- Flat arm joining a walking robot's hip to its lower leg. One shape must serve the driven rear hips and the free front hips.
- Datum: hip axis, distances outward along the arm, mm.
- Rear hip: servo horn under the arm, M2 screws at 5.5 and 11. A shaft screw with a 4 mm head goes in through the arm, on the axis.
- Front hip: turns on a 4 mm sleeve, with spacer rings bonded beneath the arm. A post 5.4 across stands 8 inboard of the axis.
- Drive link: M3 pin at 20.
- Lower leg: two upright plates, each 2.8 to 3.2 thick, 9 between centres. Each has a slot that grips the arm from 41 to 48. Glue is allowed.
- Load: 1.6 N upward at 75.
- Indoor use, with occasional knocks. 1,200 a year.

One hole can do both hip jobs: at 4.2 mm it runs on the 4 mm sleeve and lets the 4 mm screw head through. The post sets the inner end. A radius of 4.5 mm leaves 8 − 4.5 − 2.7 = 0.8 mm, so the neck is 9 mm wide.

Laser-cut 3 mm cast acrylic suits a flat part with this many holes. The weak section is on the front legs, at the unused horn-screw hole 5.5 mm out, where 6.8 mm of width remains: 1.6 × 69.5 / (6.8 × 3² / 6) = 11 MPa. That is acceptable for walking, though a hard drop could break it there.

Beyond the neck the arm widens to a 17.6 mm paddle. Two slots, 3.4 mm wide, run in from the end at 53.5 mm to 48 mm, where they meet the ends of the plates' own slots. The thickest plate still has 0.2 mm of play for glue. Round reliefs in the slot corners avoid sharp notches, and chamfered mouths guide the plates in.

The part in OpenSCAD (millimetres):

```openscad
/* Arm. */

$fn = 96;

SHEET = 3;  // gauged on receipt, 2.8 to 3.2; a slot for the sheet is wider by the play
SHEET_PLAY = 0.4;
M3_HOLE = 3.2;
M2_HOLE = 2.2;
LEG_GAP = 6;
LEAD_IN = 0.4;
RELIEF_R = 0.8;  // in the corners of loaded slots
RELIEF_INSET = 0.4;
PIVOT_PLAY = 0.2;
CRANK = 20;
SLEEVE_D = 4;
HUB_BORE = SLEEVE_D + PIVOT_PLAY;
HORN_SCREWS = [5.5, 11];
ARM_W = 9;
PADDLE_W = 17.6;
NECK_END = 28;
PADDLE_START = 36;
ARM_END = 53.5;
PADDLE_ROUND = 2;
LAP = 48;  // where the slots of arm and leg plates meet; black epoxy fills their play, so that no jaw is sprung
eps = 0.01;

// Centres of the two reliefs at the end of a lap's slot, which opens that way along x.
function lap_reliefs(middle, way) =
    [for (s = [-1, 1]) [LAP + way * RELIEF_INSET, middle + s * ((SHEET + SHEET_PLAY) / 2 - RELIEF_INSET)]];

function arc(centre, r, from, to, steps = 24) =
    [for (i = [0:steps]) let (a = from + (to - from) * i / steps) centre + r * [cos(a), sin(a)]];

flare = atan2((PADDLE_W - ARM_W) / 2, PADDLE_START - NECK_END);
flare_r = ARM_W / 2;
tangent = flare_r * tan(flare / 2);  // from a corner of the flare to the ends of its fillet

side = concat(
    [[0, ARM_W / 2]],
    arc([NECK_END - tangent, ARM_W / 2 + flare_r], flare_r, -90, flare - 90),
    arc([PADDLE_START + tangent, PADDLE_W / 2 - flare_r], flare_r, 90 + flare, 90),
    arc([ARM_END - PADDLE_ROUND, PADDLE_W / 2 - PADDLE_ROUND], PADDLE_ROUND, 90, 0)
);
slots = [for (s = [-1, 1]) s * (LEG_GAP + SHEET) / 2];

module outline() {
    polygon(concat(side, [for (i = [len(side) - 1:-1:0]) [side[i][0], -side[i][1]]]));
    circle(ARM_W / 2);
}

// Slot along x with a chamfered mouth at the arm's end.
module lap_slot() {
    w = (SHEET + SHEET_PLAY) / 2;
    mouth = w + LEAD_IN + eps;
    polygon([
        [LAP, -w], [ARM_END - LEAD_IN, -w], [ARM_END + eps, -mouth],
        [ARM_END + eps, mouth], [ARM_END - LEAD_IN, w], [LAP, w]
    ]);
}

linear_extrude(SHEET)
    difference() {
        outline();
        for (y = slots) {
            translate([0, y]) lap_slot();  // the leg's plates slide in here, with play on both sides
            for (at = lap_reliefs(y, 1)) translate(at) circle(RELIEF_R);
        }
        circle(HUB_BORE / 2);  // runs on a front hip's sleeve, and lets a rear hip's shaft screw pass
        translate([CRANK, 0]) circle(M3_HOLE / 2);
        for (r = HORN_SCREWS) translate([r, 0]) circle(M2_HOLE / 2);
    }
```
